Each joint of a small walking robot needs a part that holds its micro servo and ties it to the next limb. With z along the shaft and x = 0 on its axis, the servo's case is 12.2 mm wide and runs from x = −16.7 to 6.1 mm, its floor is at z = −9, and its ears rest at z = 9.5 with holes at x = −19.2 and 8.6; neighbours meet the part at x = 12.5, x = −27 and z = −12 with 2 mm pins on an 8 mm grid, and a yoke turns on a 2.2 mm pin on the axis below the servo, where the yoke's rim ends at z = −13.2 and the pin's tip at −9.4. It carries 0.177 N m about the shaft and as much across it, with 4.4 N along x at z = 0, indoors, and we need 3,300 a year.

At 3,300 a year a progressive die is worth having, so this is a 15 mm strip of 1 mm aluminium 5052-H32 with four bends. It wraps round the servo as a box, 39.5 x 21.5 mm outside, and ends in two flanges under the ears. The mouth between them is 23.4 mm, 0.3 mm more than the case at each end.

The back's inner face lies at z = −11, 2 mm below the servo, which leaves room for the pivot pin's tip. A collar drawn 0.8 mm outwards brings the bearing to z = −12.8, 0.4 mm from the yoke's rim, and needs no spacer.

Both end faces have four 2.2 mm holes on an 8 mm square, and the back has four rows at the same pitch. If the back carries the whole load, a row of two holes sees (177 + 4.4 × 11.5) / (10.6 × 1² / 6) = 129 MPa, below the yield of about 160. The ear holes are drilled after bending, because bending would spoil their 27.8 mm pitch.

CAD program (FreeCAD, mm):

```python
"""Cradle."""

import math
import FreeCAD as App
import Part
from FreeCAD import Vector

SHEET, BEND_R = 1, 1
WIDTH = 15
GRID = 8
HOLE = 2.2
MARK_HOLE = 1.5
HALF = GRID / 2
SQUARE = [(u, v) for u in (-HALF, HALF) for v in (-HALF, HALF)]
SERVO_L = 22.8
SERVO_AXIS = 6.1
EAR_Z = 9.5
EAR_PITCH = 27.8
SERVO_MID = SERVO_AXIS - SERVO_L / 2
EARS = [(SERVO_MID + s * EAR_PITCH / 2, 0) for s in (-1, 1)]
CRADLE_TOP, CRADLE_FOOT, CRADLE_BACK, CRADLE_PLAY = 12.5, 27, 12, 0.3
CRADLE_ROWS = [HALF - k * GRID for k in range(4)]
FORK_R = 1
COLLAR_H = 0.8  # cradle and yoke meet at the idler with a drawn collar each; 0.4 of end play takes up the bends
X, Y, Z = Vector(1, 0, 0), Vector(0, 1, 0), Vector(0, 0, 1)


def strip_side(corners, depth):
    """One side of the strip's section, this deep in the metal from its outside."""
    start, *rest = corners
    radius = BEND_R + SHEET
    edges = []
    for corner, after in zip(rest, rest[1:]):
        into, out = (corner - start).normalize(), (after - corner).normalize()
        left_in, left_out = into.cross(Y), out.cross(Y)
        setback = radius * math.tan(into.getAngle(out) / 2)
        begin, end = corner - into * setback, corner + out * setback
        centre = begin + left_in * radius
        a = begin + left_in * depth
        b = centre + (corner - centre).normalize() * (radius - depth)
        c = end + left_out * depth
        edges.append(Part.LineSegment(start + left_in * depth, a).toShape())
        edges.append(Part.Arc(a, b, c).toShape())
        start = end
    left = (rest[-1] - start).normalize().cross(Y)
    edges.append(Part.LineSegment(start + left * depth, rest[-1] + left * depth).toShape())
    return edges, rest[-1] + left * depth


def strip(*corners):
    """The section of a bent strip. The corners run along its outside, with the metal on their left."""
    points = [Vector(x, -WIDTH / 2, z) for x, z in corners]
    outside, outside_end = strip_side(points, 0)
    inside, inside_end = strip_side(points, SHEET)
    left = (points[1] - points[0]).normalize().cross(Y)
    first = Part.LineSegment(points[0] + left * SHEET, points[0]).toShape()
    last = Part.LineSegment(outside_end, inside_end).toShape()
    return Part.Face(Part.Wire(outside + [last] + inside[::-1] + [first]))


def pierce(part, axis, spots, d=HOLE):
    """Holes along the axis through the sheet that has one face at the spots."""
    depth = 2 * SHEET + 0.2
    return part.cut([Part.makeCylinder(d / 2, depth, spot - axis * (depth / 2), axis) for spot in spots])


def kit_face(part, x, middle=MARK_HOLE):
    """The kit's standard face: four rivet holes on the grid, and one in the middle."""
    part = pierce(part, X, [Vector(x, u, v) for u, v in SQUARE])
    return pierce(part, X, [Vector(x, 0, 0)], middle)


def collar(part, spot, axis, d):
    """A hole whose rim is drawn up along the axis from the sheet's face at the spot."""
    part = part.fuse(Part.makeCylinder((d + SHEET) / 2, COLLAR_H, spot, axis)).removeSplitter()
    return pierce(part, axis, [spot], d)


def corners_at(part, x):
    """The edges through the sheet that lie at this x."""
    through = [e for e in part.Edges if isinstance(e.Curve, (Part.Line, Part.LineSegment)) and abs(e.Length - SHEET) < 1e-4]
    return [e for e in through if abs(e.CenterOfMass.x - x) < 0.01]


near, far = SERVO_AXIS + CRADLE_PLAY, SERVO_AXIS - SERVO_L - CRADLE_PLAY
section = strip((far, EAR_Z), (-CRADLE_FOOT, EAR_Z), (-CRADLE_FOOT, -CRADLE_BACK), (CRADLE_TOP, -CRADLE_BACK), (CRADLE_TOP, EAR_Z), (near, EAR_Z))
cradle = section.extrude(Y * WIDTH)
cradle = cradle.makeFillet(FORK_R, corners_at(cradle, near) + corners_at(cradle, far))
cradle = collar(cradle, Vector(0, 0, -CRADLE_BACK), Vector(0, 0, -1), HOLE)
cradle = pierce(cradle, Z, [Vector(x, s * HALF, -CRADLE_BACK) for x in CRADLE_ROWS for s in (-1, 1)])
cradle = pierce(cradle, Z, [Vector(-2 * GRID, 0, -CRADLE_BACK)], MARK_HOLE)
cradle = kit_face(cradle, CRADLE_TOP)
cradle = kit_face(cradle, -CRADLE_FOOT)
cradle = pierce(cradle, Z, [Vector(x, y, EAR_Z) for x, y in EARS])

result = cradle
Part.show(result)
```
